The spray tank of a drone needs a threaded outlet at its lowest point, one per aircraft, 120 a year. The tank is HDPE with a 2.5 mm wall and has a 32 mm hole in a flat underside. Take the centre of that hole, on the outer face, as the datum.

A screw cap with an M40 x 2 internal thread closes the outlet and carries the suction fitting. The cap is 48 mm in diameter, and its skirt reaches 15 mm past its sealing face. A flat rubber gasket, 2 mm thick, 26 mm inside and 39 mm outside, lies in it. A strainer of 22 mm diameter on the cap goes up into the outlet.

A level sensor on the same face starts 30 mm from the axis. The cap is tightened by hand and must not weep. The joint to the tank must be as tight as the wall itself and resist crop chemicals.

The joint decides the material: HDPE welds to HDPE, and hardly any glue holds on it. At 120 a year I turn the neck from bar and spin-weld it on. A round part suits both steps.

A flange of 52 mm, 3 mm thick, gives the weld its area and stays 4 mm from the sensor. A 31.8 mm spigot, as deep as the wall, centres it in the hole.

The neck is 18 mm high. Its M40 x 2 thread starts 6 mm up, above a relief groove for the threading tool. The cap's skirt then ends above the flange, so the gasket is what stops it. The 26 mm bore passes the strainer.

At the top, a step inside and a chamfer outside leave a bead only 1.2 mm wide. It has about 130 mm² where the rim would have 490 without the step, so hand torque presses the gasket nearly four times as hard.

The model, in build123d:

```python
"""Outlet neck."""

from build123d import *

EDGE = 0.5  # lead-in chamfers
TANK_WALL = 2.5
OUTLET_D = 40
NECK_PITCH = 2
NECK_H, NECK_FLANGE, NECK_FLANGE_T, NECK_RELIEF = 18, 6, 3, 3
NECK_WALL, NECK_BEAD, NECK_LEAD, NECK_STEP = 7, 1.2, 2, 2.5  # a narrow bead bites the gasket under a hand's torque
NECK_SPIGOT = 4  # a side under the thread, in the tank's wall


def half_section(points):
    """The face that is revolved about z, from (r, z) corners."""
    with BuildSketch(Plane.XZ) as sketch:
        Polygon(*points, align=None)
    return sketch.sketch


def neck_section(neck):
    """A threaded neck, spin-welded by its flange on the tank's face at z = 0. Drawn upside down: z points out of the tank, which is down on the aircraft."""
    r, spigot, root = neck / 2, neck / 2 - NECK_SPIGOT - 0.1, neck / 2 - 0.7 * NECK_PITCH
    bore, bead = r - NECK_WALL, r - NECK_LEAD - NECK_BEAD
    return [(bead, NECK_H), (r - NECK_LEAD, NECK_H), (r, NECK_H - NECK_LEAD), (r, NECK_FLANGE_T + NECK_RELIEF), (root, NECK_FLANGE_T + NECK_RELIEF), (root, NECK_FLANGE_T),
            (r + NECK_FLANGE, NECK_FLANGE_T), (r + NECK_FLANGE, 0), (spigot, 0), (spigot, EDGE - TANK_WALL), (spigot - EDGE, -TANK_WALL), (bore, -TANK_WALL),
            (bore, NECK_H - NECK_STEP), (bead, NECK_H - NECK_STEP)]


with BuildPart() as neck:
    revolve(half_section(neck_section(OUTLET_D)))

result = neck.part
```
